Two modules sit side by side on a quadcopter's deck, and one rail between them must guide both, hold them down and keep each from sliding back out. Each module must come free by hand, on its own.

Sizes in mm from the aircraft's centre line and the deck's top face, y rearward:
- Module bodies end at x = ±8.75; their feet, 4 thick, reach in to x = ±4.75.
- Modules slide in from the rear until they stop at the front. The foot's rear end then lies at y = 81.
- The deck is 1.2 thick, ends at y = 88, and has 3.4 holes on the centre line at y = -65, -5 and 55, reached from below.

Load: a hand's pull on a module. It works outdoors. We need 120 a year.

A T-shaped section answers the guiding: a web 9 mm wide between the feet and a head 17 mm wide over them, 8 mm high in all. The feet have 0.5 mm of play under the head.

For the catch I avoid loose pieces and springs. PA12 is tough enough to flex, and sintering can free a tongue inside the rail, so each side has one, 2 mm thick and rooted at y = 60. Its barb stands out 1.2 mm at y = 82, just behind the foot, with a square face to the module and a slope to the rear. Bending it flat strains the root by 1.5 x 2 x 1.2 / 22² = 0.7%. There is 1.7 mm of room behind it. The tip runs on to y = 91, past the deck's edge, where a finger can press it.

Three brass M3 inserts in the underside take screws from below, so nothing stands in the modules' way. Two more 3 mm holes pass through at y = -35 and 25.

The part in FreeCAD (millimetres):

```python
"""Centre rail. A tongue on each side snaps in behind a module's foot; pressing its end frees the module."""

import FreeCAD as App
import Part
from FreeCAD import Vector

M3 = 3
INSERT_D = 4
INSERT_HOLE = 5.5
RAIL_H = 8
UNDERCUT, UNDERCUT_H = 4, 4.5
CENTRE_RAIL_W, CENTRE_RAIL_L, CENTRE_RAIL_SCREWS, INDEX_HOLES = 17, 174, (-65, -5, 55), (-35, 25)
CATCH_ROOT, CATCH_Y, CATCH_END, CATCH_T, CATCH_BARB, CATCH_ROOM, CATCH_GAP = 60, 82, 91, 2, 1.2, 1.7, 0.6
UP = Vector(0, 0, 1)


def block(x0, x1, y0, y1, z0, z1):
    return Part.makeBox(x1 - x0, y1 - y0, z1 - z0, Vector(x0, y0, z0))


def holes(d, depth, way, points):
    return [Part.makeCylinder(d / 2, depth, Vector(*p), way) for p in points]


def prism(points, z, height):
    corners = [Vector(x, y, z) for x, y in points]
    return Part.Face(Part.makePolygon(corners + corners[:1])).extrude(UP * height)


web, end = CENTRE_RAIL_W / 2 - UNDERCUT, CENTRE_RAIL_L / 2
tongue = [(web - CATCH_T, CATCH_ROOT), (web, CATCH_ROOT), (web, CATCH_Y), (web + CATCH_BARB, CATCH_Y), (web + CATCH_BARB, CATCH_Y + 1), (web, end), (web, CATCH_END),
          (web - CATCH_T, CATCH_END)]

# The web, with room for a tongue on each side
room = block(web - CATCH_T - CATCH_ROOM, web, CATCH_ROOT, end, 0, UNDERCUT_H)
part = block(-web, web, -end, end, 0, UNDERCUT_H)
part = part.cut(room).cut(room.mirror(Vector(0, 0, 0), Vector(1, 0, 0)))

# The head, with chamfered corners at the tongues' end
side = CENTRE_RAIL_W / 2
head = prism([(-side, -end), (side, -end), (side, end - 1), (side - 1, end), (-side + 1, end), (-side, end - 1)],
             UNDERCUT_H, RAIL_H - UNDERCUT_H)

catch = prism(tongue, CATCH_GAP / 2, UNDERCUT_H - 1.5 * CATCH_GAP)
part = part.multiFuse([head, catch, catch.mirror(Vector(0, 0, 0), Vector(1, 0, 0))]).removeSplitter()

for hole in holes(INSERT_D, INSERT_HOLE, UP, [(0, y, 0) for y in CENTRE_RAIL_SCREWS]):
    part = part.cut(hole)
for hole in holes(M3, RAIL_H, UP, [(0, y, 0) for y in CENTRE_RAIL_SCREWS + INDEX_HOLES]):
    part = part.cut(hole)

result = part.removeSplitter()
Part.show(result)
```
